A pool robot's knob has lights beneath it, one for each running time. This disc covers the knob's top: the lit one must show through, and the rest should look dark.

Datum: the knob's axis; z = 0 is the floor of the recess in its top.

- Recess: 34.6 mm across at its floor, 2.4 mm deep. The floor is 2.2 mm thick.
- A ring of openings in the floor, 21.4 to 30.4 mm across, lets the light through.
- Three holes of 3.2 mm in the floor, 7.8 mm from the axis, evenly spaced.
- Under the floor, the knob's stem is 10 mm across.
- It is pressed and turned by wet hands, in sun and chlorinated water, and must not come loose.
- Yearly need: 20,000.

Smoked polycarbonate does both jobs: it looks black, yet lets a light behind it through. It is also tough enough to be pressed on for years, provided that the grade is UV-stabilised: plain polycarbonate yellows and turns brittle in the sun.

The disc is 32 mm across, so it covers the ring of openings by 0.8 mm all round, and still has 1.3 mm of air to the recess's wall. At 2.2 mm thick it ends 0.2 mm below the knob's rim, where a hand doesn't catch it. Its upper edge has a 0.6 mm chamfer.

Glue could creep into the openings and show, so the disc is held by three 3 mm pegs moulded on its back. They pass through the floor and are melted into heads 4.8 mm across. At 7.8 mm from the axis the heads fit between the stem and the openings: they span from 5.4 to 10.2 mm, and the free band runs from 5 to 10.7 mm.

The model, in CadQuery:

```python
"""Knob dial."""

import math
import cadquery as cq


def tan(angle):
    return math.tan(math.radians(angle))


DRAFT = 0.6
DIAL_D = 32
KNOB_FLOOR = 2.2
DIAL_PEG = 3
DIAL_PEG_R = 7.8


def post(d, z0, z1, draft=DRAFT):
    """A round post or hole, d across at z0; it narrows toward z1 by the draft."""
    base, way, high = cq.Vector(0, 0, z0), cq.Vector(0, 0, z1 - z0), abs(z1 - z0)
    if draft:
        solid = cq.Solid.makeCone(d / 2, d / 2 - high * tan(draft), high, base, way)
    else:
        solid = cq.Solid.makeCylinder(d / 2, high, base, way)
    return cq.Workplane(obj=solid)


def stake(d, reach, staked):
    """A peg down from z = 0 through a wall so thick: with its head, or as moulded."""
    head, high = 1.6 * d, 0.4 * d
    if staked:
        return post(d, 0, -reach).union(post(head, -reach, -reach - high, 0))
    return post(d, 0, -reach - 1.05 * high * (head / d) ** 2)


staked = True

peg = stake(DIAL_PEG, KNOB_FLOOR, staked).val()
pegs = (
    cq.Workplane("XY")
    .polarArray(DIAL_PEG_R, 0, 360, 3)
    .eachpoint(lambda loc: peg.moved(loc))
)

result = post(DIAL_D, 0, 2.2).faces(">Z").edges().chamfer(0.6).union(pegs)
```
